We need the visible cover for the front of a floor robot's top, 100,000 a year. It must come off by hand for service.

Datum: floor under the robot's centre; x right, y forward, z up.
- Top face flush at z 77, outer radius 139. The lid's edge is at y 60.6.
- Turret: radius 39.3 about (0, 63).
- Key: an arc 17.4 wide on radius 116, 8 degrees either side of the middle. Its feet are welded under the panel.
- Deck below: z 68 to 70, with openings 8.5 (x) by 2.5 (y). Their front edges are at y 113.1 for x ±58; their rear edges are at y 65.9 for x ±64 and ±92.
- Two 3 mm hinge pins, 16 long, lie in open-topped seats at x ±78, y 72, z 72. The panel must keep them in.
- The bumper's flange slides underneath, up to z 74.6.

Dust; damp hands.

Screws would show on this face, so the panel snaps into the deck. It is moulded in ABS, 2 mm thick.

Six hooks go through the deck's openings. Each reaches 7 mm down to the deck's underside and has a 0.57 mm barb. With 0.1 mm of play it bends 0.47 mm, a strain of about 1.5 x 1.19 x 0.47 / 7² = 1.7%. Sharp roots may crack when the panel is taken off again and again, so the hooks' two broad faces, which bending strains most, run into the panel with a radius of 0.5 mm. The barbs slope at 30 degrees, so that the panel comes off by hand. A hook takes about 10 N to bend by 0.47 mm. With ABS on ABS, at a friction of 0.5, the pull is 10 x (0.5 + 0.58) / (1 - 0.5 x 0.58) = about 15 N a hook, and 25 N at a friction of 0.78, which ABS on ABS can reach. A steeper barb would keep its full 0.6 mm, and take about 11 N to bend by 0.5 mm. At 45 degrees the two pulls would be 33 N and 89 N. At 60 degrees, at a friction of 0.5, the pull would be 11 x (0.5 + 1.73) / (1 - 0.5 x 1.73) = about 180 N, and from 0.58 up the barb would jam. The price of the gentle slope is that the panel can rise 0.1 / 0.58 = 0.17 mm before the barbs touch the deck's edges. The panel comes off front edge first, with the lid shut: when that is open, its hinges arch over the panel's rear edge and let it rise only 2 mm. With the bumper pushed in, there is about 1.6 mm under the front edge for fingernails. Once the two front hooks are out, a push of 0.5 mm forward takes the rear four off their edges. Slides form the barbs, because a window above each hook would be seen.

Six ribs, 1.3 mm thick, stand on the deck and carry a hand's pressure at the sides. Four short tabs end at z 73.7, which is 0.2 mm above the hinge pins, and stop them from rising.

The gaps are 0.4 mm round the turret and 0.3 mm round the key. Between those two openings only about 4 mm of panel is left, its weakest place.

CAD program (build123d, mm):

```python
"""Front panel."""

import math
from collections import namedtuple
from build123d import *

WALL = 2
RIB = 1.3
DRAFT, DEEP_DRAFT, SHUT_OFF = 1, 0.6, 3  # the last is for faces on which a mould's halves shut
SHORT_BARB = 0.6
LONG_BARB = 0.8
BARB_RAMP = 30  # lets go by hand, even at a friction of 0.78; it leaves 0.57 of the short barb
HOOK_ROOT = 0.5  # inside radius
Hook = namedtuple("Hook", "reach through width thick ramp tail", defaults=(8, 1.2, BARB_RAMP, 2.9))  # root to barb; the plate that it stands on; its arm; its barb; barb to tip
PANEL_R = 139
DECK_Z, PANEL_Z, TOP_Z = 70, 75, 77
ROOF_Z = DECK_Z - WALL
PANEL_EDGE_Y = 61.6
TURRET_Y = 63
RING_R = 39.3
SEAM_GAP = 0.4
KEY_R, KEY_WIDTH, KEY_HALF_ANGLE = 116, 17.4, 8


def both(*points):
    """Each point on the right, then its twin on the left."""
    return [(side * x, y) for x, y in points for side in (1, -1)]


def polar(radius, angle, x=0, y=0):
    return x + radius * math.cos(math.radians(angle)), y + radius * math.sin(math.radians(angle))


PANEL_HOOKS = [(x, y, 90) for x, y in both((58, 113))] + [(x, y, -90) for x, y in both((64, 66), (92, 66))]
PANEL_HOOK = Hook(PANEL_Z - ROOF_Z, 0)
HINGE_X = 78
HINGE_Y = 72
HINGE_Z = 72
HINGE_WIDTH = 10


def rect(x0, x1, y0, y1, radius=0):
    with BuildSketch() as sketch:
        with Locations(((x0 + x1) / 2, (y0 + y1) / 2)):
            RectangleRounded(abs(x1 - x0), abs(y1 - y0), radius) if radius else Rectangle(abs(x1 - x0), abs(y1 - y0))
    return sketch.sketch


def centred(width, height, radius=0, at=(0, 0)):
    return rect(at[0] - width / 2, at[0] + width / 2, at[1] - height / 2, at[1] + height / 2, radius)


def disc(radius, at=(0, 0)):
    with BuildSketch() as sketch:
        with Locations(at):
            Circle(radius)
    return sketch.sketch


def polygon(points, radius=0):
    area = sum(a[0] * b[1] - a[1] * b[0] for a, b in zip(points, [*points[1:], points[0]]))
    with BuildSketch() as sketch:
        Polygon(*(points if area > 0 else points[::-1]), align=None)
        if radius:
            fillet(sketch.vertices(), radius)
    return sketch.sketch


def prism(outline, z0, z1, draft=DRAFT, on=Plane.XY):
    """A body that has the outline's size at z0 and narrows toward z1 by the draft (or widens, if that is negative)."""
    way = math.copysign(1, z1 - z0)
    bodies = []
    for face in outline.faces():
        body = Solid.extrude(face, (0, 0, z1 - z0))
        if draft:
            sides = [side for side in body.faces() if abs(side.normal_at().Z) < 0.5]
            body = body.draft(sides, Plane(origin=(0, 0, 0), z_dir=(0, 0, way)), draft)
        bodies.append(body.moved(on.location * Pos(0, 0, z0)))
    return bodies[0] if len(bodies) == 1 else Part(bodies)


def spun(points, at=(0, 0)):
    """A body of revolution about z through the points (radius, z), with its seam at the back."""
    return Solid.revolve((Plane.XZ * polygon(points)).face(), 360, Axis.Z).moved(Pos(*at) * Rot(0, 0, -90))


def pocket(outline, z0, z1, draft=DRAFT, on=Plane.XY):
    add(prism(outline, z0, z1, draft, on), mode=Mode.SUBTRACT)


def hook_places(hooks, z, down=False):
    return [Pos(x, y, z) * Rot(0, 0, angle) * Rot(180 * down, 0, 0) for x, y, angle in hooks]


def hook_half(hook, z=0):
    """Half its width at z above its root: it tapers, and has its named width where it enters its keeper."""
    return hook.width / 2 + (hook.reach - WALL - z) * math.tan(math.radians(SHUT_OFF))


def hook_flanks(hook, length=2):
    foot, tip = -hook.through, hook.reach + hook.tail
    return prism(polygon([(side * hook_half(hook, z), z) for side, z in ((-1, foot), (1, foot), (1, tip), (-1, tip))]), -hook.thick - 1, length + 2, 0, Plane.YZ)


def hook_reliefs(places, hook, length=1.1):
    """The room under each barb. Here it stops at the plate, and a slide forms it."""
    reach, depth = hook.reach, hook.reach + 1 + hook.through
    barb = polygon([polar(-2, 90 - hook.ramp, y=reach), polar(3, 90 - hook.ramp, y=reach), (4, reach + 3), (-2, reach + 3)])
    back, front = -depth * math.tan(math.radians(DEEP_DRAFT)), length + depth * math.tan(math.radians(SHUT_OFF))
    side = polygon([(0, reach + 1), (length, reach + 1), (front, -hook.through), (back, -hook.through)]) - barb
    relief = prism(side, -hook.width, hook.width, 0, Plane.XZ) & hook_flanks(hook, length)
    return [relief.moved(place) for place in places]


def snap_hooks(places, hook):
    """Snap hooks that rise from their places; each barb looks along x and has a lead-in of under 30 degrees."""
    reach, barb = hook.reach, LONG_BARB if hook.reach > 9 else SHORT_BARB
    heel = -hook.thick - reach * math.tan(math.radians(DEEP_DRAFT))
    side = polygon([(heel, 0), (barb, 0), (barb, reach + 0.9), (-0.1, reach + 2.6), (-0.25, reach + hook.tail), (-hook.thick, reach + hook.tail), (-hook.thick, reach)])
    body = prism(side, -hook.width, hook.width, 0, Plane.XZ) & hook_flanks(hook)
    add([body.moved(place) - relief for place, relief in zip(places, hook_reliefs(places, hook))])
    if hook.through:
        add(hook_reliefs(places, hook), mode=Mode.SUBTRACT)


def twins(bodies):
    return [twin for body in bodies for twin in (body, body.mirror(Plane.YZ))]


def key_outline(grow=0):
    with BuildSketch() as sketch:
        SlotArc(Edge.make_circle(KEY_R, start_angle=90 - KEY_HALF_ANGLE, end_angle=90 + KEY_HALF_ANGLE), KEY_WIDTH + 2 * grow)
    return sketch.sketch


def top_disc():
    return spun([(0, PANEL_Z), (PANEL_R, PANEL_Z), (PANEL_R - 0.03, TOP_Z - 0.6), (PANEL_R - 0.6, TOP_Z), (0, TOP_Z)])


with BuildPart() as part:
    add(top_disc())
    pocket(rect(-150, 150, -150, PANEL_EDGE_Y) + disc(RING_R + SEAM_GAP, (0, TURRET_Y)), PANEL_Z, TOP_Z, 0)
    pocket(key_outline(0.3), PANEL_Z, TOP_Z, 0)
    # underside: ribs that stand on the deck, the hinge pins' keepers, and six hooks
    add(twins([prism(centred(RIB, length, at=(x, y)), PANEL_Z, DECK_Z) for x, y, length in ((43.5, 88, 18), (68, 92, 26), (98, 76, 26))]))
    add(twins([prism(centred(2, 6, at=(HINGE_X + way * (HINGE_WIDTH / 2 + 1.8), HINGE_Y)), PANEL_Z, HINGE_Z + 1.7, 0) for way in (1, -1)]))
    snap_hooks(hook_places(PANEL_HOOKS, PANEL_Z, down=True), PANEL_HOOK)
    # the roots of the hooks' two broad faces, which bending strains most
    roots = [edge for edge in part.edges() if any((edge @ 0.5 - Vector(x, y, PANEL_Z)).length < 2 for x, y, _ in PANEL_HOOKS)]
    fillet(roots, HOOK_ROOT)

result = part.part
```
